This is the inboard wall of a small robot's open gearbox. Datum: the middle wheel shaft's axis at your inboard face; x along the robot, y up, z outward.

- A 3 mm shaft turns at (0, 0), 200 rpm; its end is at z = -2.3. A hand leaning on the robot makes it pull down with 17 N.
- A free gear on it has a 5.2 hub reaching in to z = 0.95, and a 25 mm wheel from z = 2.15 to 3.75. It must stay put before its shaft is fitted.
- Two gears at (±15.5, 0) have 2.6 mm stub axles that end at z = 0.05, with shoulders at z = 3.75. Their wheels reach up to y = 11.5.
- A motor at (-10, 9.9), its can 15 wide and 20 high behind z = -0.1, has a nose 6 across and 1.6 long. Its 5.1 mm pinion passes through you. You set that mesh.
- The deck takes your top at y = 26.3, with 3 mm tapping screws from above at x = ±13.8, z = 5.1. Its underside is at y = 25.5; your feet slide inboard along two channels in it, 11.1 wide and 0.8 deep, up to a shoulder at z = 0.

The floor is at y = -17.5; keep 3 mm off it. 40,000 a year.

Four axes must sit true to each other, so one ABS moulding, 1.8 mm thick, holds them all. A slide forms the two screw feet.

The motor's nose fits a 6.1 mm hole, which sets the first mesh and still lets the pinion through. The shaft's bore is 3.15 mm. A wall of 1.8 mm is short for a bearing under 17 N, so a boss 7 mm across runs inboard to the shaft's end; it passes the motor can by about 0.6 mm. On the outboard side a recess 5.7 mm wide and 1 mm deep holds the free gear's hub loosely until its shaft comes.

The stub axles run in 2.75 mm bores with bosses 1.8 mm high, for a bearing 3.6 mm long. These bosses are 5 mm across, which clears the 25 mm wheel by 0.5. The feet's gussets end at y = 16.3, above the gears. The notched lower edge stays 4 mm off the floor.

The model, in build123d:

```python
"""Inner plate."""

import math
from build123d import *

AXLE_Z = 17.5
MOTOR_X, MOTOR_UP = -10, 9.9
HALF_TRACK = 72.5  # from the robot's middle to the rim of the middle wheel
MODULE = 0.5
SMALL_TEETH = 18
WHEEL_TEETH = 44
BLUE_X = MODULE * (SMALL_TEETH + WHEEL_TEETH) / 2
WHITE_SUNK, WHITE_ROOM = 1, 0.5  # the free gear's hub lies loosely in a recess of this plate, which holds it until the shaft comes
HUB_D = 5.2
SHAFT_D = 3
SHAFT_LONG = 37.5
STUB_D = 2.6
STUB_BOSS_D, STUB_BOSS = 5, 1.8  # bosses on the outboard face keep the stubs in their bearings when a wheel is tugged
BORE_PLAY = 0.15
PILOT_PLAY, LEAD_IN = 0.1, 0.3  # play of what a pocket or pilot locates, and the chamfer at its mouth
DRAFT = 1
WALL = 1.8
INNER_OUT = 17.5
PLATE_WIDE = 39
PLATE_UP = 24
NOTCH_DOWN, TIP_DOWN = 6, 14.5
INNER_BOSS_D = 7
FOOT_X, FOOT_OFF = 13.8, 3.3
FOOT_WIDE, FOOT_BOSS_D, FOOT_BOSS_LONG = 11, 6, 6.2
GUSSET_X, GUSSET_THICK, GUSSET_HIGH = 3.5, 1.3, 3
PILOT_D = 2.4
DECK_Z = 43
CHANNEL = 0.8
FOOT_UP, FOOT_REACH = DECK_Z + CHANNEL - AXLE_Z, FOOT_OFF + FOOT_BOSS_D / 2 + 0.3
MOTOR_NOSE_D = 6  # the inner plate's hole pilots it, and so sets the first mesh
SOCKET_FLOOR = 19.8
UP = (Align.CENTER, Align.CENTER, Align.MIN)
MIDDLE_SHAFT_OUT = HALF_TRACK - SOCKET_FLOOR - SHAFT_LONG


def bore(d, z0, z1, lead=LEAD_IN):
    """A hole along z with a lead-in at both mouths."""
    r = d / 2
    with BuildPart() as tool:
        with BuildSketch(Plane.XZ):
            Polygon((0, z0), (r + lead, z0), (r, z0 + lead), (r, z1 - lead), (r + lead, z1), (0, z1), align=None)
        revolve()
    return tool.part


def pilot(d, long, lead=LEAD_IN):
    """A cored hole with a lead-in, from its mouth at z = 0."""
    with BuildPart() as tool:
        Cylinder(d / 2, long, align=UP)
        Cone(d / 2 + lead, d / 2, lead, align=UP)
    return tool.part


def sole(play=0.0, longer=0.0):
    """The outline of a foot, with y = 0 at the plate's flat inboard face."""
    half, side = (FOOT_WIDE + play) / 2, WALL + longer
    with BuildSketch() as s:
        with BuildLine():
            Polyline((0.3 - half, side + 1.5), (-half, side), (-half, 0), (half, 0), (half, side), (half - 0.3, side + 1.5))
            ThreePointArc((half - 0.3, side + 1.5), (0, side + FOOT_REACH + play), (0.3 - half, side + 1.5))
        make_face()
    return s.sketch


def foot(gusset_long, gusset_lean=0.0):
    """A screw foot of the plate: a half-round flange, a boss under it and two gussets."""
    slope = math.tan(math.radians(DRAFT))
    with BuildPart() as p:
        with BuildSketch(Plane.XZ.offset(-FOOT_UP)):
            add(sole())
        extrude(amount=FOOT_UP - PLATE_UP)
        with BuildSketch(Plane.XZ.offset(-FOOT_UP)):
            with Locations((0, WALL + FOOT_OFF)):
                Circle(FOOT_BOSS_D / 2)
            Polygon((-GUSSET_X, 0), (GUSSET_X, 0), (GUSSET_X, WALL + 2), (FOOT_BOSS_D / 2 - 0.1, WALL + FOOT_OFF), (-FOOT_BOSS_D / 2 + 0.1, WALL + FOOT_OFF), (-GUSSET_X, WALL + 2), align=None)
        extrude(amount=FOOT_BOSS_LONG)
        with BuildSketch(Plane.YZ):
            under_boss = FOOT_UP - FOOT_BOSS_LONG
            Polygon((under_boss, WALL), (under_boss + 2 * slope * FOOT_REACH, WALL + FOOT_REACH), (under_boss, WALL + FOOT_REACH), align=None)
        extrude(amount=FOOT_WIDE, both=True, mode=Mode.SUBTRACT)
        for way in (-1, 1):
            with BuildSketch(Plane(origin=(way * GUSSET_X, FOOT_UP - 1, 0), x_dir=(-way * gusset_lean, -1, 0), z_dir=(-1, way * gusset_lean, 0))):
                Polygon((0, 0.5), (gusset_long, 0.5), (gusset_long, WALL + 0.3), (1, WALL + GUSSET_HIGH), (0, WALL + GUSSET_HIGH), align=None)
            extrude(amount=GUSSET_THICK / 2, both=True)
        with Locations(Plane.XZ.offset(-FOOT_UP)):
            with Locations((0, WALL + FOOT_OFF)):
                add(pilot(PILOT_D, FOOT_BOSS_LONG), mode=Mode.SUBTRACT)
    return p.part


w = PLATE_WIDE / 2
with BuildPart() as p:
    with BuildSketch() as s:
        Polygon((-w, PLATE_UP), (-w, -TIP_DOWN), (0, -NOTCH_DOWN), (w, -TIP_DOWN), (w, PLATE_UP), align=None)
        fillet(s.vertices().filter_by(lambda v: v.Y < 0), 2)
    extrude(amount=WALL)
    with Locations((MOTOR_X, MOTOR_UP)):
        add(pilot(MOTOR_NOSE_D + PILOT_PLAY, WALL), mode=Mode.SUBTRACT)
    with Locations((-FOOT_X, 0), (FOOT_X, 0)):
        add(foot(9))
    inboard = INNER_OUT - MIDDLE_SHAFT_OUT
    with BuildSketch():
        Circle(INNER_BOSS_D / 2)
    extrude(amount=-inboard, taper=DRAFT)
    add(bore(SHAFT_D + BORE_PLAY, -inboard, WALL - WHITE_SUNK), mode=Mode.SUBTRACT)
    with Locations(Pos(0, 0, WALL) * Rot(180, 0, 0)):
        add(pilot(HUB_D + WHITE_ROOM, WHITE_SUNK), mode=Mode.SUBTRACT)
    with Locations((-BLUE_X, 0), (BLUE_X, 0)):
        Cylinder(STUB_BOSS_D / 2, WALL + STUB_BOSS, align=UP)
        add(bore(STUB_D + BORE_PLAY, 0, WALL + STUB_BOSS, 0.2), mode=Mode.SUBTRACT)

result = p.part
```
